A moving-coil meter needs a carrier for 30 turns of wire, 0.2 mm over the enamel, which turns about 95° round a fixed magnet 10 mm in diameter and 10 mm long. A fixed iron ring of 13.4 mm bore surrounds the coil, so carrier and winding share a radial gap of 1.7 mm and must run free on both sides. The part should also damp the swing, so that the pointer settles within 4 s. It must be light, non-magnetic and insulated from the winding. The turning axis is the magnet's own, and the pivots are cemented outside the winding at both ends. 30,000 a year are wanted.

A closed metal loop moving in the field brakes itself by eddy currents, so the former is a shorted turn. Aluminium conducts well for its weight and is non-magnetic, and anodising insulates it from the wire.

Narrow strip 0.2 mm thick is wrapped round a mandrel and butt welded. The inside is 10.8 mm square, which clears the magnet by 0.4 mm at the sides and ends. A width of 3.2 mm takes 15 turns a layer, so 30 turns make two layers, 0.4 mm high. The wound coil is then 12 mm across, and its corners still clear the ring by about 0.5 mm.

The inner corners have a 0.4 mm radius, so the strip bends without cracking and the wire is not pinched. The seam lies in the middle of one end. Without the weld the loop is open and this braking is lost. The settling time has to be tested.

The model, in OpenSCAD:

```openscad
// Coil former. Welded shut at its seam: a shorted turn, which damps the swing.

$fn = 96;

FORMER_IN = 10.8;
FORMER_T = 0.2;
FORMER_W = 3.2;
FORMER_BEND = 0.4;
FORMER_GAP = 0.05;
COIL = 12;

module rounded_square(size, r) {
    offset(r = r)
        square(size - 2 * r, center = true);
}

module outer() {
    rounded_square(FORMER_IN + 2 * FORMER_T, FORMER_BEND + FORMER_T);
}

module inner() {
    rounded_square(FORMER_IN, FORMER_BEND);
}

module gap() {
    translate([0, -COIL / 2])
        square([FORMER_GAP, COIL], center = true);
}

module former() {
    rotate([90, 0, 90])
        linear_extrude(height = FORMER_W, center = true)
            difference() {
                outer();
                inner();
                gap();
            }
}

former();
```
